A robot forearm rolls ±190° at up to 400°/s on a single bearing, and this part ties the two together. Measure forward from the bearing's rear face.

The bearing is 80 × 120 × 16, with a 0.15 mm shim in front of its inner ring. A lip seal for a 90 mm shaft covers 23 to 31. The forearm's rear face is at 32; a pocket in it, 80 across, has its floor at 34. A ring gear sits on the rear, centred by a 54 mm spigot 3 mm long, and eight M6 screws on a 64 mm circle run from the gear right through into the forearm. A cable pipe with a 46 mm end is pressed in from behind, between 3.5 and 19. In front of it the wires pass through a nylon bushing, made for a 36 mm bore and pressed in from the front, which leaves them 32 mm.

The joint sees 300 N m of bending and 60 N m of torque. It runs in grease. Make 1,500 a year.

Everything here is round and shares one axis, so the hub is turned, drilled and ground. 42CrMo4 gives a strong core and a surface that can be hardened locally for the seal.

The outside has three steps. The 80 mm seat takes the bearing. A 90 mm collar backs the bearing through its shim and is also the seal's track, hardened and ground. A short 79.96 mm end enters the forearm. The collar stops at 31.7, 0.3 mm short of the forearm's face. Without that gap two faces would compete, and the forearm might not seat on the end face round the screws.

The collar's front edge is a smooth cone, from 90 mm at 27.5 to 85.5 mm at 31.7. The seal slides on from the front, lip first, and a 0.4 mm chamfer, only 0.8 mm smaller across, would catch and cut the lip: a 90 mm seal needs a lead-in 4.5 mm smaller across. The lip runs near 26, behind the cone.

Inside, bores of 54, 46 and 36 mm take the gear's spigot, the pipe and the wires' bushing. Eight 6.6 mm holes pass the screws. Bending of 300 N m adds 4 × 300 / (8 × 0.064) = 2.3 kN to the most loaded one, a small part of an M6's preload.

The model, in FreeCAD:

```python
"""J4 hub. z runs forward along its axis; the bearing's rear face, from which the brief measures, is at z = 146."""

import math
import FreeCAD as App
import Part
from FreeCAD import Vector


def polar(radius, angle, about=(0, 0)):
    return about[0] + radius * math.cos(math.radians(angle)), about[1] + radius * math.sin(math.radians(angle))


def circle_of(count, d, first=0.0, about=(0, 0)):
    return [polar(d / 2, first + 360 * k / count, about) for k in range(count)]


def steps(z, *lengths):
    """A stepped profile from z: each (diameter, z at which it ends)."""
    profile = []
    for d, end in lengths:
        profile += [(d, z), (d, end)]
        z = end
    return profile


CLEARANCE = {3: 3.4, 4: 4.5, 5: 5.5, 6: 6.6, 8: 9, 10: 11, 12: 13.5}
SHIM = 0.15  # the middle thickness; each is chosen at assembly, to set a mesh or take up end play
SLIP = 0.04
J4_BEARING_X = 146
CABLE_WAY = 36
ELBOW_FRONT = 162
FOREARM_ROOT = 178
J4_HUB_RELIEF = 0.3  # its shoulder stands clear of the forearm, which seats only on the end face, round the screws
J4_HUB_CONE = (85.5, 173.5)  # the seal's lip slides on over it: the diameter at its tip, and the z at which it reaches the 90 mm track
J4_HUB_FRONT = FOREARM_ROOT + 2

# (diameter, z) along its outside and its inside
outside = steps(J4_BEARING_X, (80, ELBOW_FRONT + SHIM), (90, J4_HUB_CONE[1]))
outside += [(J4_HUB_CONE[0], FOREARM_ROOT - J4_HUB_RELIEF)]
outside += steps(FOREARM_ROOT - J4_HUB_RELIEF, (80 - SLIP, J4_HUB_FRONT))
inside = steps(J4_BEARING_X, (54, 149.5), (46, 165), (CABLE_WAY, J4_HUB_FRONT))


def turned_section(outside, inside, edge=0.4):
    """Points round a turned piece, up its outside and down its inside, with square edges chamfered."""
    ring = [Vector(d / 2, 0, z) for d, z in outside + inside[::-1]]
    section = []
    for k, here in enumerate(ring):
        a, b = here - ring[k - 1], ring[(k + 1) % len(ring)] - here
        convex = a.cross(b).y < 0
        if convex and abs(a.dot(b)) < 1e-6 and min(a.Length, b.Length) > 2.2 * edge:
            section += [here - a * (edge / a.Length), here + b * (edge / b.Length)]
        else:
            section.append(here)
    return section


section = turned_section(outside, inside)
face = Part.Face(Part.makePolygon(section + [section[0]]))
hub = face.revolve(Vector(0, 0, 0), Vector(0, 0, 1), 360)

# Clearance holes for the forearm's M6 screws, right through
length = J4_HUB_FRONT - J4_BEARING_X
holes = [
    Part.makeCylinder(CLEARANCE[6] / 2, length + 2, Vector(x, y, J4_BEARING_X - 1))
    for x, y in circle_of(8, 64, 22.5)
]

result = hub.cut(holes)
Part.show(result)
```
